A lamp on a board inside a robot hand has to light a window low on the hand's flank. Something must carry the light there, as the board ends too far up. In the plane through the hand's axis (radius, height above the flange, mm):

- Lamp: at radius 17.9, on a board face at height 55.5, shining down towards the flange.
- Window: its inner face at radius 33.6, centred at height 21, facing outward.
- In between, a metal block reaches radius 21.5, from height 14 to 37.5. Don't touch it.
- Support: a slot in the housing, 4.4 wide, from radius 26.4 to 30.4. It is closed at height 39 and open downward.
- It goes in from the flange side, before the block.
- No load; 400 a year.

The path lies in one plane, so the guide can be a flat shape cut from clear 4 mm acrylic. The laser leaves its edges polished, and in the bends they are the faces that turn the light.

It is 4 mm wide and starts 1.3 mm below the board, which leaves room for the lamp. An S-bend of 12 mm radius shifts it out to radius 24.2 mm, where its inner edge clears the block by 0.7 mm. A quarter turn of 8 mm radius then aims it at the window.

In the S-bend, the inner and outer radii are 10 and 14 mm. Their ratio of 0.71 is above 1/1.49, so light along the guide stays in through the first half. It meets the second half aslant: a ray that starts at radius 18.9 strikes the outer edge there at 40°, and acrylic needs 42° to hold it. About 30% of the light that enters straight meets that edge too steeply and leaks. Bends of 16 mm radius would cut that to about 20%, but they would run on beside the block and clear it by only 0.5 mm. The housing is printed, so I keep the 0.7 mm and accept the loss. The last turn, 6 to 10 mm, leaks some; I accept that for its short reach.

A 4 x 4 mm tab fits the slot, is stopped by its closed end and is glued there. Nothing else touches the guide.

CAD program (build123d, mm):

```python
"""Light guide. Clear acrylic, from a lamp on the board's rear to a flank lens; it is held only by its tab"""

import math
from build123d import *

GLOW_Z = 21
BOARD_Z = 55.5
FLANK_LAMP_R, GUIDE_GAP, GUIDE_W, GUIDE_R, GUIDE_BEND, GUIDE_TURN = 17.9, 1.3, 4, 24.2, 12, 8
GUIDE_TAB_Z = 39
GUIDE_TAB_H = 4
GUIDE_TAB_L = 4

start, step = (FLANK_LAMP_R, BOARD_Z - GUIDE_GAP), GUIDE_R - FLANK_LAMP_R
swing = math.degrees(math.acos(1 - step / 2 / GUIDE_BEND))
with BuildPart() as guide:
    with BuildSketch():
        with BuildLine():
            away = JernArc(start, (0, -1), GUIDE_BEND, swing)
            back = JernArc(away @ 1, away % 1, GUIDE_BEND, -swing)
            run = Line(back @ 1, (GUIDE_R, GLOW_Z + GUIDE_TURN))
            JernArc(run @ 1, (0, -1), GUIDE_TURN, 90)
        trace(line_width=GUIDE_W)
        with Locations((GUIDE_R, GUIDE_TAB_Z)):
            Rectangle(GUIDE_W / 2 + GUIDE_TAB_L, GUIDE_TAB_H, align=(Align.MIN, Align.MAX))
    extrude(amount=GUIDE_W, dir=(0, 0, 1))

result = guide.part
```
